- Drives the input shaft of a robot's wrist reducer from a 5,000 rpm motor. The shaft must turn at two thirds of that speed.
- Belt: AT3, 10 mm wide. The motor's pulley has 40 teeth and flanges on both sides.
- Datum: the outer face of the shaft's ball bearing. Its inner ring is 13.8 mm across at the face, and the pulley clamps it.
- The shaft is 10 mm, ends at 9 mm, and has a 3 × 3 key from 1.5 to 7.5 mm.
- An M4 screw with a 16 × 1.5 mm washer goes into the shaft's end. Its head is 4 mm high.
- The bearing's housing ends at 1.5 mm, with an 18.4 mm hole. The belt's middle is at 8 mm.
- A cover closes the room at 17 mm.
- Peak torque 1.95 N·m, when the motor's 1.3 N·m brake closes. Runs dry. 800 a year.

Two thirds of the speed from 40 teeth means 60 teeth, so the crown is 56.9 mm across. Toothed 6061-T6 bar can be bought, and the shop only turns it and broaches the keyway.

The toothed part is 11 mm wide, from 2.5 to 13.5 mm, which centres it on the belt and leaves 1 mm to the housing. It has no flanges, because those on the motor's pulley guide the belt.

A 16 mm hub passes through the housing's hole and narrows to 13.8 mm at its foot, so it presses on the inner ring only. Outside, a 44 mm recess, 4 mm deep, sinks the washer and screw. On a flat face the head would end at 19 mm and hit the cover; here it ends at 15.

The bore is 9.5 mm long, 0.5 mm past the shaft's end, so the washer clamps the pulley. The key presses with about 390/(3 × 1.2) = 108 MPa, which aluminium bears: 6061-T6 yields at about 270.

The model, in build123d:

```python
"""J5 pulley. Z runs along the shaft toward the cover, from the middle of the wrist; the bearing's outer face, the brief's datum, is at z = 80."""

import functools
import math
from collections import namedtuple
from build123d import *

LEAD_IN = 0.5
DOWEL_SLACK = 1  # each way, along a dowel's slot
PITCH = {3: 0.5, 4: 0.7, 5: 0.8, 6: 1, 8: 1.25, 10: 1.5, 12: 1.75}
WAYS = {"+X": ((1, 0, 0), (0, 1, 0)), "-X": ((-1, 0, 0), (0, 1, 0)), "+Y": ((0, 1, 0), (1, 0, 0)),
        "-Y": ((0, -1, 0), (1, 0, 0)), "+Z": ((0, 0, 1), (1, 0, 0)), "-Z": ((0, 0, -1), (1, 0, 0))}
Cut = namedtuple("Cut", "kind at d depth")  # drill, tap, ream, slot, recess or seat; at: the mouth, with Z out of the hole
Pulley = namedtuple("Pulley", "teeth z0 z1")


def at(way, x=0, y=0, z=0):
    """A place whose Z points that way."""
    return Location(Plane((x, y, z), x_dir=WAYS[way][1], z_dir=WAYS[way][0]))


def polar(radius, angle, centre=(0, 0)):
    return centre[0] + radius * math.cos(math.radians(angle)), centre[1] + radius * math.sin(math.radians(angle))


def rounded(corners, radius=0):
    """An anticlockwise polygon (x, y[, radius]) as the circles that its outline runs round; hollow corners count negative."""
    circles = []
    for before, corner, after in zip(corners[-1:] + corners[:-1], corners, corners[1:] + corners[:1]):
        r, here = corner[2] if len(corner) > 2 else radius, Vector(corner[:2])
        a, b = (Vector(before[:2]) - here).normalized(), (Vector(after[:2]) - here).normalized()
        centre = here + (a + b) * (r / abs(b.cross(a).Z)) if r else here
        circles.append((centre.X, centre.Y, math.copysign(r, b.cross(a).Z)))
    return circles


def oblong(x0, x1, y0, y1, radius=0):
    return rounded([(x0, y0), (x1, y0), (x1, y1), (x0, y1)], radius)


def sketch(circles, axis="Z", level=0, inset=0):
    """The face inside a belt laid anticlockwise round circles (u, v, radius), square to an axis."""
    def spot(u, v):
        return {"X": (level, u, v), "Y": (u, level, v), "Z": (u, v, level)}[axis]

    circles = [(u, v, r - inset) for u, v, r in circles]
    if len(circles) == 1:
        return Face(Wire.make_circle(circles[0][2], Plane(at("+" + axis, *spot(*circles[0][:2])) * Rot(0, 0, 200))))
    pairs = list(zip(circles, circles[1:] + circles[:1]))
    out = [math.degrees(math.atan2(b[1] - a[1], b[0] - a[0]) - math.acos((a[2] - b[2]) / math.dist(a[:2], b[:2]))) for a, b in pairs]
    edges = []
    for k, (a, b) in enumerate(pairs):
        if abs(a[2]) > 1e-6:
            turn = (out[k] - out[k - 1]) % 360 - 360 * (a[2] < 0)
            edges.append(Edge.make_three_point_arc(*(spot(*polar(a[2], out[k - 1] + turn * t, a)) for t in (0, 0.5, 1))))
        ends = polar(a[2], out[k], a), polar(b[2], out[k], b)
        if math.dist(*ends) > 1e-5:
            edges.append(Edge.make_line(*(spot(*end) for end in ends)))
    return Face(Wire(edges))


def prism(circles, axis, start, end, mode=Mode.ADD):
    return extrude(sketch(circles, axis, start), end - start, dir=WAYS["+" + axis][0], mode=mode)


def chamfered(profile):
    """The corners (r, z) of a profile whose points may name a chamfer: (r, z, chamfer)."""
    corners = []
    for before, corner, after in zip(profile[-1:] + profile[:-1], profile, profile[1:] + profile[:1]):
        here = Vector(corner[:2])
        ends = [here + (Vector(p[:2]) - here).normalized() * corner[2] for p in (before, after)] if len(corner) > 2 else [here]
        corners += [(round(p.X, 4), round(p.Y, 4)) for p in ends]
    return corners


def turned(profile, place=Location(), mode=Mode.ADD):
    section = Face(Wire.make_polygon([(r, 0, z) for r, z in chamfered(profile)]))
    return revolve(place * section, Axis(place.position, Plane(place).z_dir), mode=mode)


def tap_drill(cut):
    """Diameter and full depth of the hole under a thread."""
    return round(cut.d - PITCH[cut.d] + 0.01, 1), cut.depth + 3 * PITCH[cut.d]


def slot_outline(d):
    return [(-DOWEL_SLACK, 0, d / 2), (DOWEL_SLACK, 0, d / 2)]


@functools.cache
def cutter(kind, d, depth):
    r = d / 2
    if kind == "slot":
        return Solid.extrude(sketch(slot_outline(d)), (0, 0, -depth))
    if kind == "tap":
        core, deep = tap_drill(Cut(kind, None, d, depth))
        side = [(r, 0), (r, -depth), (core / 2, -depth), (core / 2, -deep), (0, -deep - 0.18 * core)]
    elif kind == "seat":
        side = [(r + LEAD_IN, 0), (r, -LEAD_IN), (r, -depth), (0, -depth)]
    else:
        side = [(r, 0), (r, -depth), (0, -depth)]
    return Solid.revolve(Face(Wire.make_polygon([(x, 0, z) for x, z in [(0, 0), *side]])), 360, Axis.Z)


def machined(cuts):
    """Holes, slots, seats and recesses."""
    add([cut.at * cutter(cut.kind, cut.d, cut.depth) for cut in cuts], mode=Mode.SUBTRACT)


def tip(gear):
    return gear.module * (gear.teeth / 2 + 1)


def backlash(gear):
    return round(0.06 * gear.module, 2)


def hobbed(gear):
    """Involute tooth gaps, 20 degrees, with a tooth on +X."""
    pitch, angle = gear.module * gear.teeth / 2, math.radians(20)
    base, root, top = pitch * math.cos(angle), pitch - 1.25 * gear.module, tip(gear) + 0.1 * gear.module

    def flank(r, side, k):
        roll = math.acos(min(base / r, 1))
        half = (math.pi * gear.module / 2 - backlash(gear)) / 2 / pitch + math.tan(angle) - angle - math.tan(roll) + roll
        return (*polar(r, 360 * k / gear.teeth + side * math.degrees(half)), gear.z0)

    edges, foot = [], max(base, root)
    for k in range(gear.teeth):
        for side in (-1, 1):
            edges.append(Edge.make_three_point_arc(*(flank(r, side, k) for r in (foot, pitch, top))))
            if foot > root:
                edges.append(Edge.make_line(flank(root, side, k), flank(foot, side, k)))
        edges += [Edge.make_line(flank(top, -1, k), flank(top, 1, k)), Edge.make_line(flank(root, 1, k), flank(root, -1, k + 1))]
    gaps = Face(Wire.make_circle(top + 1, Plane.XY.offset(gear.z0)), [Wire(edges)])
    extrude(gaps, gear.z1 - gear.z0, dir=(0, 0, 1), mode=Mode.SUBTRACT)


BELT_PITCH = 3
BELT_CORD = 0.2
GROOVE_DEEP, GROOVE_FLOOR, GROOVE_FLANK = 1, 1.5, 25


def pulley_radius(pulley):
    return round(pulley.teeth * BELT_PITCH / math.tau - BELT_CORD, 2)


def groove(pulley, deep):
    """The corners of the groove on +X, from its floor outward."""
    floor, half = pulley_radius(pulley) - GROOVE_DEEP, GROOVE_FLOOR / 2 + deep * math.tan(math.radians(GROOVE_FLANK))
    return [(floor + deep, -half), (floor, -GROOVE_FLOOR / 2), (floor, GROOVE_FLOOR / 2), (floor + deep, half)]


def grooved(pulley):
    one = Solid.extrude(sketch(rounded(groove(pulley, GROOVE_DEEP + BELT_CORD)[::-1]), "Z", pulley.z0), (0, 0, pulley.z1 - pulley.z0))
    add([Rot(0, 0, 360 * k / pulley.teeth) * one for k in range(pulley.teeth)], mode=Mode.SUBTRACT)


KEYS = {8: (2, 2, 1.2, 1), 10: (3, 3, 1.8, 1.4), 14: (5, 5, 3, 2.3), 19: (6, 6, 3.5, 2.8)}


def key_outline(shaft, z0, z1):
    r = KEYS[shaft][0] / 2
    return [(0, z0 + r, r), (0, z1 - r, r)]


def keyseat(shaft, z0, z1):
    prism(key_outline(shaft, z0, z1), "X", shaft / 2 - KEYS[shaft][2], shaft / 2 + 0.2, Mode.SUBTRACT)


def keyway(shaft, z0, z1):
    prism(oblong(0, shaft / 2 + KEYS[shaft][3], -KEYS[shaft][0] / 2, KEYS[shaft][0] / 2), "Z", z0, z1, Mode.SUBTRACT)


J5_PULLEY = Pulley(60, 82.5, 93.5)
J5_CAP_SEAT = 74
J5_PULLEY_SEAT = 89.5
B6900 = (10, 22, 6)


def turned_part(profile, gear=None, cuts=(), seats=(), way=None, pulley=None):
    """seats: key seats (shaft diameter, z0, z1); way: the same for a keyway in the bore."""
    with BuildPart() as part:
        turned(profile)
        for seat in seats:
            keyseat(*seat)
        if way:
            keyway(*way)
        if cuts:
            machined(cuts)
        if gear:
            hobbed(gear)
        if pulley:
            grooved(pulley)
    return part.part


def crown(pulley):
    return [(pulley_radius(pulley), pulley.z0), (pulley_radius(pulley), pulley.z1)]


J5_PULLEY_FOOT = J5_CAP_SEAT + B6900[2]
J5_PULLEY_PART = dict(profile=[(5, J5_PULLEY_FOOT), (6.9, J5_PULLEY_FOOT), (8, J5_PULLEY_FOOT + 1), (8, J5_PULLEY.z0), *crown(J5_PULLEY), (22, J5_PULLEY.z1, 0.5),
                               (22, J5_PULLEY_SEAT), (5, J5_PULLEY_SEAT)], pulley=J5_PULLEY, way=(B6900[0], J5_PULLEY_FOOT, J5_PULLEY_SEAT))

result = turned_part(**J5_PULLEY_PART)
```
